Six track rollers are lifted into a track beam from below, and each axle end must find its bolt hole in the beam's side wall. The axle ends must be located at each wall.

- Six axles in a row, 240 mm apart. Datum: the first axle's axis.
- Each axle end carries a hardened ring of 35 mm diameter that reaches to within 1 mm of the wall.
- The wall's bolt holes are 17.5 mm for M16, so a bolt alone does not locate the axle.
- Between wall and roller face there is 8.5 mm on the tight side.
- The idler's guides begin 70 mm ahead of the first axle.
- Load: up to 19 kN between one axle end and the beam, if one roller carries a whole side.
- The wall is weldable steel. There are 480 such walls a year.

One strip for all six axles holds their spacing in a single cut, where six separate seats would each need placing. It is laser-cut from 6 mm S355, 1,280 x 38 mm, and welded to the wall.

Each notch is open at the bottom and flares downward, so a roller raised from below guides itself in. Its round top has a radius of 17.75 mm, which leaves 0.25 mm round the ring. The bolt has 0.75 mm in its hole, so under load the ring meets the seat before the bolt is sheared. Where the ring ends 1 mm short of the wall, the bearing pressure is 19 kN / (35 x 5 mm²) = 109 MPa.

The 6 mm thickness leaves 2.5 mm to the roller on the tight side. The strip ends 40 mm beyond the outer axles, short of the idler's guides.

The model, in FreeCAD:

```python
"""Axle seat. Inside each wall: its flared notches lead the rollers' axles to their bolt holes.

The first axle's axis is at x = -570, z = 102; z runs up from the ground, and y = 0 is the middle of the strip's thickness.
"""

import math
import FreeCAD as App
import Part
from FreeCAD import Vector

END_PLAY = 0.25
RAIL_H = 42
ROLLER_D = 120
ROLLER_Z = RAIL_H + ROLLER_D / 2
ROLLER_X = [-570 + 240 * k for k in range(6)]
TAPER_BORE = 30
SEAL_RING = (TAPER_BORE, 35, 16)
AXLE_SEAT = 6
AXLE_SEAT_Z = (92, 130)


r, (low, top) = SEAL_RING[1] / 2 + END_PLAY, AXLE_SEAT_Z
y = -AXLE_SEAT / 2
seat = Part.makeBox(ROLLER_X[-1] - ROLLER_X[0] + 80, AXLE_SEAT, top - low, Vector(ROLLER_X[0] - 40, y, low))

# The notch's flanks run from its mouth, tangent to the round seat
mouth_x, mouth_z = r + 6, low - 1
drop = mouth_z - ROLLER_Z
angle = math.atan2(drop, mouth_x) + math.acos(r / math.hypot(mouth_x, drop))
tangent_x, tangent_z = r * math.cos(angle), ROLLER_Z + r * math.sin(angle)

left, right = Vector(-mouth_x, y, mouth_z), Vector(mouth_x, y, mouth_z)
seat_left, seat_right = Vector(-tangent_x, y, tangent_z), Vector(tangent_x, y, tangent_z)
profile = Part.Wire([
    Part.LineSegment(left, right).toShape(),
    Part.LineSegment(right, seat_right).toShape(),
    Part.Arc(seat_right, Vector(0, y, ROLLER_Z + r), seat_left).toShape(),
    Part.LineSegment(seat_left, left).toShape(),
])
notch = Part.Face(profile).extrude(Vector(0, AXLE_SEAT, 0))

for x in ROLLER_X:
    seat = seat.cut(notch.translated(Vector(x, 0, 0)))

result = seat
Part.show(result)
```
